This plate closes one end of a spring-applied brake and is one of its two rubbing faces. The other side bolts to a gearbox cover.

- Cover side: a flat seat with a round pilot, 37.7 mm across and 2 mm high. Three M4 screws pass through into the cover, on a 72 mm circle at 30°, 150° and 270°.
- Three more M4 screws, on the same circle at 90°, 210° and 330°, hold the brake together as a unit. They enter from the cover side and may not stand proud of it.
- Brake side: a friction lining, 42 to 62 mm across, presses with 325 N and turns with 3 N m. Spacers 8 mm across bear round all six screws. A rubber band, 83 to 91 mm across, seals against the rim.
- The plate slips on over a toothed hub of 33 mm, which ends halfway through the bore.
- 2,000 a year.

Both sides have to be flat and parallel: one seats on the cover, and the lining rubs on the other. A plain disc does both jobs. I laser cut it from C45, which wears better under a lining than mild steel, and grind both faces. At 2,000 a year a blanking die would hardly pay.

The outside is 91 mm, so the rubber band has a full face to press on. The 38 mm bore fits the pilot with 0.3 mm of play and clears the hub's teeth by 2.5 mm all round.

The countersunk heads decide the thickness. A 9.4 mm countersink goes about 2.5 mm deep and sets the head 0.2 mm below the surface. In 6 mm of plate that leaves 3.5 mm under each head, with the spacer bearing right behind it. The other three holes are plain 4.5 mm.

The part in FreeCAD (millimetres):

```python
"""Brake end plate."""

from math import cos, radians, sin

import FreeCAD as App
import Part
from FreeCAD import Vector

CLEAR = {3: 3.4, 4: 4.5, 5: 5.5, 6: 6.6, 8: 9}
BAND_D = 91
END_PLATE_T = 6
END_PLATE_BORE = 38
BRAKE_CIRCLE = 72
BRAKE_M = 4
COUNTERSINK_D = 9.4
BRAKE_MOUNT_ANGLES = (30, 150, 270)
BRAKE_SPACER_ANGLES = (90, 210, 330)


def polar(radius, angle, centre=(0, 0)):
    return centre[0] + radius * cos(radians(angle)), centre[1] + radius * sin(radians(angle))


BRAKE_MOUNTS = [polar(BRAKE_CIRCLE / 2, a) for a in BRAKE_MOUNT_ANGLES]
BRAKE_SPACERS = [polar(BRAKE_CIRCLE / 2, a) for a in BRAKE_SPACER_ANGLES]


def holes(piece, places, d, start, end):
    """Cuts holes along z, from one height to another, in the piece being built."""
    return piece.cut([Part.makeCylinder(d / 2, end - start, Vector(x, y, start)) for x, y in places])


plate = Part.makeCylinder(BAND_D / 2, END_PLATE_T)
plate = holes(plate, [(0, 0)], END_PLATE_BORE, 0, END_PLATE_T)
plate = holes(plate, BRAKE_MOUNTS + BRAKE_SPACERS, CLEAR[BRAKE_M], 0, END_PLATE_T)

# 90 degree countersinks: each cone is as deep as its radius
sink = COUNTERSINK_D / 2
for x, y in BRAKE_SPACERS:
    plate = plate.cut(Part.makeCone(0, sink, sink, Vector(x, y, END_PLATE_T - sink)))

result = plate
Part.show(result)
```
